A robot charges through two copper bars on a plastic block. At each end of a bar one screw both holds it and can carry its cable lug. The plastic will creep, and the joint must stay tight for years all the same.

- Datum: the block's rear face.
- The block is 13.5 mm thick here, with a through hole of 8.5 mm.
- The copper bar lies on its front, tapped M4.
- An M4 × 20 screw comes from behind, through a 0.5 mm spring washer and the lug, and must still reach well into the 6 mm bar.
- Current: 6 A, from lug to bar.
- Screw tension: about 1.5 kN.
- The block must stay located between bar and lug.
- 400 pieces a year.

If the screw squeezed the plastic, its tension would fade and the contact would heat. So a metal sleeve carries the clamping from lug to bar, and the block only lies between.

Brass conducts 6 A with ease and cuts quickly on a lathe, where the piece is turned, drilled and parted off. The body is 8 mm across, 0.25 mm clear of the hole all round, and 13.9 mm long, 0.4 mm more than the block is thick. With a body of only 13.5 mm, a block even 0.1 mm over size would hold the sleeve off the bar, and the screw would squeeze the plastic after all. At 13.9 mm the sleeve still reaches the bar through a block 0.3 mm over size. A block of true size has 0.4 mm of play between bar and flange, which still hold it between them. A flange of 11 × 1.5 mm at the rear laps the hole's edge by 1.25 mm, which keeps the block in place, and gives the lug a flat seat.

The bore is 4.5 mm for the M4 screw. At the chamfered front end that leaves 29 mm² of brass, so 1.5 kN presses it with 51 MPa, which it bears without yielding. With the 15.4 mm of the whole sleeve and the washer, the screw still has over 3 mm of thread in the copper under an ordinary lug.

CAD program (build123d, mm):

```python
"""Contact sleeve. z points to the front; the block's rear face, the brief's datum, lies at z = -6.5."""

from functools import cache
from build123d import *

BUMPER_T = 13
CONTACT = (70, 14, 6)
DOCK_BACK = 6.5
CONTACT_SEAT = BUMPER_T - CONTACT[2]
CONTACT_SLEEVE = (8, 11, 1.5)
SLEEVE_PROUD = 0.4  # the body outreaches the block, which may be 0.3 over size
CLEAR = {3: 3.4, 4: 4.5, 5: 5.5, 6: 6.6, 8: 9}


def pierce(places, d, reach=8):
    """Round holes through a wall that the places lie on."""
    with Locations(*places):
        Cylinder(d / 2, 2 * reach, mode=Mode.SUBTRACT)


def broken(steps, inside=False, edge=0.5):
    """The (diameter, z) outline of a turned face, from low z to high, with its outside corners chamfered."""
    way = -1 if inside else 1
    line = [(steps[0][0] - way * 9, steps[0][1]), *steps, (steps[-1][0] - way * 9, steps[-1][1])]
    out = []
    for a, b, c in zip(line, line[1:], line[2:]):
        u, v = Vector((b[0] - a[0]) / 2, b[1] - a[1]), Vector((c[0] - b[0]) / 2, c[1] - b[1])
        if way * u.normalized().cross(v.normalized()).Z > 0.9 and min(u.length, v.length) > 1.5 * edge:
            u, v = u.normalized() * edge, v.normalized() * edge
            out += [(b[0] - 2 * u.X, b[1] - u.Y), (b[0] + 2 * v.X, b[1] + v.Y)]
        else:
            out.append(b)
    return out


def stepped(start, *lands):
    """An outline of (diameter, z at its end) lands."""
    starts = [start, *(z for _, z in lands)]
    return [p for (d, z), z0 in zip(lands, starts) for p in ((d, z0), (d, z))]


def turned(outside, inside=()):
    """The half section between two (diameter, z) outlines, to revolve about z."""
    inside = inside or [(0, outside[0][1]), (0, outside[-1][1])]
    with BuildSketch(Plane.XZ) as section:
        with BuildLine():
            Polyline(*[(d / 2, z) for d, z in (*outside, *inside[::-1])], close=True)
        make_face()
    return section.sketch


CONTACT_SLEEVE_OUT = broken(stepped(-DOCK_BACK - CONTACT_SLEEVE[2], (CONTACT_SLEEVE[1], -DOCK_BACK), (CONTACT_SLEEVE[0], CONTACT_SEAT + SLEEVE_PROUD)), edge=0.2)


@cache
def make_contact_sleeve():  # the screw clamps lug, sleeve and contact metal to metal; the block only lies between flange and contact
    with BuildPart() as part:
        revolve(turned(CONTACT_SLEEVE_OUT), Axis.Z)
        pierce([Pos()], CLEAR[4], 2 * DOCK_BACK)
    return part.part


result = make_contact_sleeve()
```
